- 200,000 a year; the rigid core of a robot vacuum cleaner's drive wheel.
- Datum: the wheel's inboard side face, on its axis; positive toward the swing arm.
- A soft tyre, 70 outside and 18 wide, is moulded round it and must not slip or peel.
- Steel axle: a knurled neck 4.5 across from 4.5 to 16.5, then 4.96 across. Its end has an M2 thread.
- The arm's face is at 19; two screw heads on it, 4.2 across and 22 from the axis, reach in to 17.2. The chassis wall is at -1.3, and the edge of the floor beneath it at -1.0. None of these may be touched.
- Loads: 165 N up through the tyre's middle when someone treads on the robot; 0.4 N m of torque at most.
- Hair and grit come from the inboard side.

Hair comes from inboard, so the hub is a dish that is closed on that side and opens toward the arm. PC-ABS is stiff and tough, and it stands the heat when the tyre is moulded over it.

The web is 2.8 mm thick and the rim about 2.5 mm, 56 mm across. Six ribs, 2.2 mm thick, run from the central boss through the rim and stand out 0.9 mm beyond it. They stiffen the dish and key the tyre: 0.4 N m is only 14 N at that radius. A flange of 1.2 mm backs the tyre's inboard edge. Toward the arm, 1 mm away, only the bond to the rim holds the tyre, so it must be a TPE grade made to bond to PC-ABS.

The boss is 18.6 mm high, 0.4 mm short of the arm. It grips the knurled neck over 7 mm and then widens, to meet the thicker part of the axle near its mouth, so the wheel has two supports. A 2 mm wall across the neck's end takes the screw, whose head sinks below the face.

The part in build123d (millimetres):

```python
"""Wheel hub. A dish, closed toward the inboard side; the tyre is moulded over its rim and keyed by six ribs."""

import math
from build123d import *

THIN = 2.0
DRAFT = 1.0
DEEP_DRAFT = 0.6
BLEND = 1.2
PLAY = 0.3
LEAD_IN = 0.4
SNUG = 0.99  # a pin's seat in the stiffer plastics, as a share of the pin
WHEEL_W = 18
WHEEL_X = 100
HUB_R = 28
ARM_X = 119
AXLE_FIT = 0.04
AXLE_NECK = (4.5, 12)
HUB_GRIP = 7
AXLE_D = 5
AXLE_SPAN = (-14.5, 20.5)
AXLE_SCREW = 2


def lean(height, draft=DEEP_DRAFT):
    """How far a drafted wall leans over a height."""
    return height * math.tan(math.radians(draft))


def outline(points, corner=0):
    with BuildSketch() as sketch:
        Polygon(*points, align=None)
        if corner:
            fillet(sketch.vertices(), corner)
    return sketch.face()


def box(x0, x1, y0, y1, corner=0):
    return outline([(x0, y0), (x1, y0), (x1, y1), (x0, y1)], corner)


def drafted(face, z0, z1, draft=DRAFT):
    """A prism that has the outline at z0 and narrows toward z1."""
    solid = Solid.extrude_taper(face, (0, 0, abs(z1 - z0)), draft)
    return (solid if z1 > z0 else solid.mirror(Plane.XY)).moved(Pos(0, 0, z0))


def rod(at, d, z0, z1):
    return Solid.make_cylinder(d / 2, abs(z1 - z0), Plane((at[0], at[1], min(z0, z1))))


def post(at, d, z0, z1, draft=DEEP_DRAFT):
    """A drafted boss or core pin from z0, which is d across at its tip z1."""
    return Solid.make_cone(d / 2 + lean(abs(z1 - z0), draft), d / 2, abs(z1 - z0), Plane((at[0], at[1], z0), x_dir=(1, 0, 0), z_dir=(0, 0, z1 - z0)))


def lead_in(at, d, mouth, bottom):
    """The chamfer at the mouth of a hole."""
    return post(at, d - 0.2, mouth, mouth + math.copysign(LEAD_IN + 0.1, bottom - mouth), 45)


def cut(*solids):
    add(list(solids), mode=Mode.SUBTRACT)


def inside_corners(shape, shortest=0, turn=50):
    """The edges in which two faces meet in a hollow corner that turns by more than an angle."""
    sides, found = {}, ShapeList()
    for face in shape.faces():
        for edge in face.edges():
            sides.setdefault(edge, []).append(face)
    for edge, pair in sides.items():
        if len(pair) == 2 and edge.length > shortest:
            first, second = (face.normal_at(edge @ 0.5) for face in pair)
            if first.get_angle(second) > turn and first.cross(second).dot(edge % 0.5) < 0:
                found.append(edge)
    return found


ORIGIN = (0, 0)


def spoke():
    return drafted(box(4, HUB_R + 0.9, -1.1, 1.1), 1.2, WHEEL_W - 4)


end = AXLE_SPAN[0] + ARM_X - WHEEL_X
step = end + AXLE_NECK[1] - 0.2
with BuildPart() as hub:
    with BuildSketch(Plane.XZ):
        Polygon((0, 0), (HUB_R + 1.2, 0), (HUB_R + 1.2, 1.2), (HUB_R, 1.2), (HUB_R - 0.2, WHEEL_W), (HUB_R - 2.5, WHEEL_W), (HUB_R - 2.7, 2.8), (4.9, 2.8), (4.7, WHEEL_W + 0.6), (0, WHEEL_W + 0.6), align=None)
    revolve(axis=Axis.Z)
    with PolarLocations(0, 6):
        add(spoke())
    fillet(inside_corners(hub.part, 2.5).filter_by(lambda edge: math.hypot(*tuple(edge @ 0.5)[:2]) < HUB_R - 1), BLEND)
    cut(rod(ORIGIN, SNUG * AXLE_NECK[0], end, step), post(ORIGIN, SNUG * AXLE_NECK[0], step, end + HUB_GRIP, 3), post(ORIGIN, AXLE_D - AXLE_FIT, WHEEL_W + 0.6, step), lead_in(ORIGIN, AXLE_D, WHEEL_W + 0.6, 0),
        post(ORIGIN, 4.8, 0, end - THIN, DRAFT), post(ORIGIN, AXLE_SCREW + PLAY, end, end - THIN, DRAFT))

result = hub.part
```
